- Clear front of a toy car's headlamp; it should look like a real lamp lens, lit or unlit.
- It drops into a round cup from the front. The bore is 14.08 mm, with a shoulder 0.6 mm wide at 1.8 mm below the cup's mouth.
- Behind it is a plated reflector, and a 5 mm LED whose tip lies 5.2 mm behind the shoulder.
- The LED runs at 15 mA, so heat does not matter.
- It must stay in when the car hits a wall, and no tool mark may show in front.
- 200,000 a year.

Clear polystyrene moulds with a bright surface from polished steel, and at 15 mA the LED will not soften it.

The disc is 14 mm across, which leaves 0.04 mm a side in the bore for glue. A 0.3 mm chamfer at the back leads it in and gives spare glue somewhere to go. The back is flat, so it sits squarely on the shoulder.

The rim is 1.5 mm thick and ends 0.3 mm below the cup's mouth. The gate is on its edge, where the cup hides the mark. But a gate scar commonly stands 0.1 to 0.2 mm proud, and on an edge that was round all the way, with 0.04 mm a side, the lens would jam or sit askew. So the edge has a flat 0.28 mm deep, and so 3.9 mm long, with the gate in its middle: a scar of 0.2 mm ends 0.08 mm inside the round. The flat is not quite as deep as the chamfer, so the back still meets the shoulder all round. It goes at the bottom of the lamp, where the mark faces the ground. Inside the rim the face rises to 2.5 mm at the centre, 0.7 mm proud of the mouth. A fine ring groove at about 2.6 mm radius sets off a bull's-eye in front of the LED, so the lamp has some depth even when it is off.

CAD program (build123d, mm):

```python
"""Lens. Origin in the middle of its flat back, which sits on the cup's shoulder; z points out of the lamp, and y up."""

import math
from build123d import *

LENS_D = 14
LENS_T = 1.5
GATE_FLAT = 0.28  # depth of the flat for the gate's scar; less than the chamfer at the back


def outline(points, radius=0):
    """A sketch through the points, its corners rounded; a third number gives a corner its own radius."""
    if sum(a[0] * b[1] - a[1] * b[0] for a, b in zip(points, [*points[1:], points[0]])) < 0:
        points = points[::-1]
    corners, edges = [], []
    for before, here, after in zip([points[-1], *points], points, [*points[1:], points[0]]):
        p, r = Vector(*here[:2]), here[2] if len(here) > 2 else radius
        u, v = (Vector(*before[:2]) - p).normalized(), (Vector(*after[:2]) - p).normalized()
        half = math.radians(u.get_angle(v)) / 2
        reach = r / math.tan(half)
        corners.append((p + u * reach, p + (u + v).normalized() * (r / math.sin(half) - r), p + v * reach) if r else (p,))
    for corner, following in zip(corners, [*corners[1:], corners[0]]):
        if len(corner) == 3:
            edges.append(Edge.make_three_point_arc(*corner))
        if (following[0] - corner[-1]).length > 1e-6:
            edges.append(Edge.make_line(corner[-1], following[0]))
    return Face(Wire(edges))


def turned(profile, radius=0):
    """A profile in (r, z) revolved about z."""
    return Solid.revolve(Plane.XZ * outline(profile, radius), 360, Axis.Z)


r = LENS_D / 2
with BuildPart() as lens:
    add(turned([(0, 0), (r - 0.3, 0), (r, 0.3), (r, LENS_T), (r - 0.9, LENS_T), (r - 1.2, LENS_T + 0.35, 1), (2.9, LENS_T + 0.7), (2.6, LENS_T + 0.4), (2.3, LENS_T + 0.8, 1), (0, LENS_T + 1)]))
    with Locations((0, GATE_FLAT - r, 0)):  # the gate's flat, at the bottom of the lamp
        Box(5, 1, 4, align=(Align.CENTER, Align.MAX, Align.CENTER), mode=Mode.SUBTRACT)

result = lens.part
```
